An angle sensor on a circuit board reads a Ø6 × 2 mm magnet that must turn with a steel output shaft, centred on its axis, with its free face 2.8 mm below the shaft's lower end. The shaft has a hole from below, Ø3.2 for the first 4 mm and Ø3 from there to 7.5 mm deep; a ball bearing sits on the outside of the wider part, and its running clearance must not change. The bearing's inner ring is Ø8 and the opening below it Ø10.8. Speed is 45 rpm, there is no load beyond the magnet's own weight, and 3,000 are used a year.

Steel would draw the magnet's field away from the sensor, so I turn the carrier from 6061 aluminium. It is a round piece, with pocket and stem on one axis.

The head is Ø7.6 and 2.8 mm high, and its top rests on the shaft's end to set the height. The magnet is glued flush into a Ø6.1 pocket, 2 mm deep, with 0.75 mm of wall round it. The remaining 0.8 mm of aluminium separates it from the steel.

The stem is 6.5 mm long and Ø3.02. It passes free through the Ø3.2 part of the hole and is pressed only into the last 2.5 mm, beyond the bearing. A stem under 4 mm long would have to grip inside the journal and would swell it. A 0.3 mm chamfer starts the press.

The model, in OpenSCAD:

```openscad
// Magnet carrier, stem up. z = 0 is the magnet's free face; the shaft's lower end is at z = 2.8.
//
// SHAFT_END_Z and MAGNET_Z are heights in the whole product; only their difference counts here.

$fn = 96;

LEAD = 0.3; // chamfer at the stem's tip
SHAFT_END_Z = 15.5;
MAGNET_D = 6;
MAGNET_HEIGHT = 2;
MAGNET_Z = 12.7;
GLUE_PLAY = 0.1;
CARRIER_D = 7.6;
STEM_D = 3;
STEM_LENGTH = 6.5;
STEM_PRESS = 0.02;

eps = 0.01;

module stem() {
    r = (STEM_D + STEM_PRESS) / 2;
    h = SHAFT_END_Z - MAGNET_Z + STEM_LENGTH;
    rotate_extrude()
        polygon([[0, 0], [r, 0], [r, h - LEAD], [r - LEAD, h], [0, h]]);
}

difference() {
    union() {
        cylinder(d = CARRIER_D, h = SHAFT_END_Z - MAGNET_Z);
        stem();
    }
    translate([0, 0, -eps])
        cylinder(d = MAGNET_D + GLUE_PLAY, h = MAGNET_HEIGHT + eps);
}
```
